In a small robot a light sensor tilts about a resistor that is soldered in by its own leads. The resistor's body is 2.4 mm across and 6.3 mm long, with ends rounded to 0.6 mm. Round it, centred on its length, sits a soft silicone grommet, 6 mm long with a 4.5 mm bore, squeezed from both ends in a 5.6 mm slot. What is wanted is the piece between the two: the grommet must grip it, and no aiming torque, some 12 N·mm, may reach the resistor's leads. Make it for 5,000 robots a year, used indoors.

One face must hold and the other must slip, so this is a plain tube. I saw it from extruded nylon (PA6), which slides well on the resistor's lacquer and needs no tool.

The outside is 5 mm and stretches the grommet's bore by 11 %, so the two turn as one. The bore is 2.7 mm, 0.15 mm clear of the resistor all round, so it turns freely and the leads are not twisted. Without it the 4.5 mm bore would hang loose on a 2.4 mm body.

At 5 mm long it stays on the 5.1 mm straight part of the resistor. It also ends up to 0.3 mm short of the slot's flanks on each side, so the slot squeezes only the silicone.

The model, in build123d:

```python
"""Axle sleeve. Fills the grommet's bore and turns on the resistor, whose leads so carry no torque."""

from build123d import *

SLEEVE_D, SLEEVE_BORE, SLEEVE_L = 5, 2.7, 5  # runs free on the resistor

with BuildPart() as sleeve:
    Cylinder(SLEEVE_D / 2, SLEEVE_L)
    Hole(SLEEVE_BORE / 2)

result = sleeve.part
```
